- Job: holds a rubber stop ring on the lower end of a lift's guide post. If the lift overruns upward, the ring is squeezed between this piece and the post's bush.
- The post is 40 mm in diameter, with a flat end, a 1 mm chamfer and a central M8 thread.
- The rubber ring is 40 mm inside, 52 mm outside and 6 mm high. It slides over the post and must be carried over its whole width.
- Load: about 1 kN upward overrun force on the ring, rarely.
- Room: less than 58 mm across, since the plug of a drive motor stands 29 mm from the post's axis. A camera on the other side leaves more.
- Must come off with one screw when the rubber is changed.
- Dry hall, some oil. 1200 a year.

A plain disc does this. It is 52 mm across, so it backs the rubber to its outer edge and passes the motor's plug with 3 mm to spare. A 9 mm hole clears the M8 screw, which pulls the disc flat against the post's end.

Thickness follows from the overhang. The rubber pushes the disc away from the post, so only the screw's head holds it. It presses at a mean radius of 23 mm, 16.5 mm outside the edge of a cap screw's 13 mm head. One kilonewton round that edge bends the disc with about 400 N mm per millimetre, and 4 mm of steel then sees about 150 MPa. S235 yields at 235 MPa, so it holds with a factor of about 1.5.

I laser-cut it, tumble it so that no burr can nick the rubber, and zinc-plate it against rust.

The model, in CadQuery:

```python
"""Buffer washer."""

import cadquery as cq

CLEARANCE = {3: 3.4, 4: 4.5, 5: 5.5, 6: 6.6, 8: 9, 10: 11, 12: 13.5, 16: 17.5}  # ISO 273, medium
GUIDE_SEAT = 52

hole = CLEARANCE[8]
outside = GUIDE_SEAT
thickness = 4

result = (
    cq.Workplane("XY")
    .circle(outside / 2)
    .circle(hole / 2)
    .extrude(thickness)
)
```
